To cool a drone's motor, air must be drawn through eight 11 mm vents in the end face of its rotating bell, spaced evenly on a 26.5 mm radius, and thrown out past a fixed cover whose mouth has a radius of 37.5 mm. Taking the bell's end face as zero, a 39 mm sleeve rises through the middle, the cover's lip lies from 0.8 to 2.5 mm up, and the rotor's yoke, which turns with the bell, comes as near as 5 mm when it rocks. There are two bells per aircraft, turning at up to 4,000 rpm in light rain, so 300 are needed a year.

The air only has to be thrown outward, so eight straight, radial vanes are enough. They stand midway between the vents and leave them open. A 1 mm disc of 34 mm radius closes the vanes on top. It turns the air outward and covers the vents, whose outer edge is at 32 mm, against falling rain.

The whole fan is 4 mm high and leaves 3.5 mm to the cover's mouth. The way out at the rim is (2π x 34 - 8 x 1.6) x 3 = 600 mm², not far below the vents' 760 mm².

A 39.2 mm bore centres it on the sleeve with 0.1 mm a side, and it is bonded there. Sintered PA12 needs no tool, which suits 300 a year. The passages are open underneath until the bell's end face closes them, so the powder comes out easily.

The model, in OpenSCAD:

```openscad
// Fan. Vanes between the bell's vents throw the motor's air out of the pod's mouth; their shroud keeps rain off the vents.

$fn = 96;
eps = 0.01;

SLEEVE_R = 19.5;
BELL_VENTS = 8;
FAN_R = 34; FAN_H = 4; FAN_T = 1; VANE_T = 1.6;  // each draws about 1.8 litres a second through its stator at 3,000 rpm

bore = SLEEVE_R + 0.1;
hub = bore + FAN_T;
chamfer = 0.3;

module shroud() {
    rotate_extrude()
        polygon([
            [bore, chamfer], [bore + chamfer, 0], [hub, 0],
            [hub, FAN_H - FAN_T], [FAN_R, FAN_H - FAN_T],
            [FAN_R, FAN_H], [bore, FAN_H]
        ]);
}

module vane() {
    translate([hub - 0.2, -VANE_T / 2, 0])
        cube([FAN_R - hub, VANE_T, FAN_H - FAN_T + eps]);
}

union() {
    shroud();
    for (i = [0 : BELL_VENTS - 1])
        rotate([0, 0, (i + 0.5) * 360 / BELL_VENTS])
            vane();
}
```
